Design the plate that closes each end of a tilting cradle and carries its pivot. There are two per machine, so 600 a year.

Origin at the pivot axis, on the face where the pivot seats:

- Pivot: 68 mm flange, 30 mm pilot reaching 5 mm inward, four holes for M6 at 45° and two 6 mm dowels at 0 and 180°, all on a 54 mm circle.
- The cradle's top plate has its underside 33.65 mm above the axis. The outer faces of its side walls are 76 mm either side.
- On one end, two stop lugs sit on the outside at the lower corners, with their undersides 47 mm below the axis.

The pivot brings 1 kN radially, 50 mm outside the seat, and on one end also 70 N·m of torque. Both pivots must share one line. Expect dust and spatter.

The pilot reaches 5 mm in, so I want more than 5 mm of plate round it. Two dowels on 54 mm take 70 N·m with 70 / 0.054 = 1,300 N each. In 5.85 mm of steel that presses on the hole with 1,300 / (6 × 5.85) = 37 MPa, which mild steel carries easily. So I use 6.35 mm S235 and allow 0.5 mm for facing.

The blank is a plain laser-cut rectangle, 152 mm wide and 80.65 mm high. It fills the space from the top plate down to the lugs' underside and welds along the top plate and walls.

A cut hole would move with the weld. A band 72 mm wide is therefore faced over the full height after welding, just wider than the pivot's flange, and sets the pivot square. The 30 mm hole, the dowel holes and the four M6 threads are machined with it. The cradle is turned half a turn between its two ends in the same fixture, which puts both pivots on one line. The pilot hole has a 0.6 mm chamfer to lead the pivot in.

CAD program (build123d, mm):

```python
"""Cradle end. z = 0 is the faced band that sets the trunnion square."""

from math import cos, radians, sin
from build123d import *

HUB_CIRCLE, DOWEL = 54, 6
TRUNNION_PILOT = 30
CRADLE_Y = 76
CRADLE_TOP = 40
CRADLE_BOTTOM = -47
DECK_T = 6.35
DECK_UNDER = CRADLE_TOP - DECK_T
FACING = 0.5
TRUNNION_BAND = 72


def polar(r, angle):
    return r * cos(radians(angle)), r * sin(radians(angle))


def circle_of(d, count, start=45):
    return [polar(d / 2, start + k * 360 / count) for k in range(count)]


HUB_HOLES, DOWEL_HOLES = circle_of(HUB_CIRCLE, 4), circle_of(HUB_CIRCLE, 2, 0)


def slab(xs, ys, zs):
    """A box between two values on each axis."""
    return Solid.make_box(*(abs(b - a) for a, b in (xs, ys, zs)), Plane((min(xs), min(ys), min(zs))))


with BuildPart() as end:
    add(slab((-CRADLE_Y, CRADLE_Y), (CRADLE_BOTTOM, DECK_UNDER), (FACING - DECK_T, FACING)))
    add(slab((-TRUNNION_BAND / 2, TRUNNION_BAND / 2), (CRADLE_BOTTOM, DECK_UNDER), (0, FACING)), mode=Mode.SUBTRACT)
    Hole(TRUNNION_PILOT / 2)
    chamfer(end.edges().filter_by(GeomType.CIRCLE).group_by(Axis.Z)[-1], 0.6)
    with Locations(*HUB_HOLES):
        Hole(6 / 2)
    with Locations(*DOWEL_HOLES):
        Hole(DOWEL / 2)

result = end.part
```
